- Holds a tail boom under the wing of a drone. Two per boom, 260 mm apart; 24 a year.
- Datum: the boom's axis. The boom is a tube 140 mm in diameter with a 2 mm wall.
- One M10 bolt comes up through the tube on its vertical centreline and must end in this part. An aluminium plug, 30 mm long, is bonded inside the tube there and the bolt passes through it, so that it can't crush the tube.
- Two aluminium ribs stand either side, with inner faces 165 mm apart. Each has holes for M6 screws at 45 and 80 mm above the datum.
- The wing skin is 99 mm above the datum at the tightest place.
- The boom's 4 kN m bending moment becomes 15.4 kN up or down at each part.
- The boom must come off for repair without disturbing the ribs.

A thin tube dents if a bolt pulls it against a flat face, so the load has to be spread round its wall. I mill a block of 25.4 mm 7075 with a round seat of 70.05 mm radius. It reaches down to 30 mm above the boom's axis and so covers about 129° of the tube.

The block's top is 98 mm above the axis, just under the skin. That leaves 28 mm of metal over the tube, all of it threaded M10. The bolt enters from below, so the boom drops away once it is out. On the bolt's 58 mm² the 15.4 kN gives 265 MPa.

With its glue, the block fills the 165 mm between the ribs. Two M6 threads in each end, 16 mm deep, share the load at about 3.9 kN per screw, and the ends are also glued. A block exactly as wide as the gap would leave no room for the glue, so I make it 164.7 mm wide, for 0.15 mm of glue at each end.

The part in FreeCAD (millimetres):

```python
"""Boom saddle. The origin lies on the boom's axis, which runs along z; y is up, so SADDLE_Z and SADDLE_SCREWS are heights along y."""

import FreeCAD as App
import Part
from FreeCAD import Vector

SLAB = 25.4
PITCH = {3: 0.5, 4: 0.7, 5: 0.8, 6: 1, 8: 1.25, 10: 1.5, 11.11: 1.27, 12: 1.75, 14: 1.5, 24: 1.5}
BOOM_D = 140
BOND = 0.15  # glue line
SADDLE_W = 165 - 2 * BOND  # the ribs' inner faces are 165 apart
SADDLE_Z = (30, 98)
SADDLE_SCREWS = (45, 80)
X = Vector(1, 0, 0)
Y = Vector(0, 1, 0)


def peg(start, along, d, length):
    return Part.makeCylinder(d / 2, length, start, along)


def drill(shape, bores):
    """A blind tapped hole has its core drilled three pitches further."""
    for at, along, d, depth, how in bores:
        shape = shape.cut(peg(at, along, d, depth))
        if how == "tap":
            shape = shape.cut(peg(at, along, round(d - PITCH[d], 1), depth + 3 * PITCH[d]))
    return shape


# at, along, d, depth, how
SADDLE_BORES = [
    (Vector(0, SADDLE_Z[1], 0), Y * -1, 10, SADDLE_Z[1] - BOOM_D / 2 + 1, "tap through"),
    *((Vector(way * SADDLE_W / 2, z, 0), X * -way, 6, 16, "tap") for z in SADDLE_SCREWS for way in (1, -1)),
]

saddle = Part.makeBox(SADDLE_W, SADDLE_Z[1] - SADDLE_Z[0], SLAB, Vector(-SADDLE_W / 2, SADDLE_Z[0], -SLAB / 2))
saddle = saddle.cut(Part.makeCylinder(BOOM_D / 2 + 0.05, SLAB + 2, Vector(0, 0, -SLAB / 2 - 1)))
saddle = drill(saddle, SADDLE_BORES)

result = saddle
Part.show(result)
```
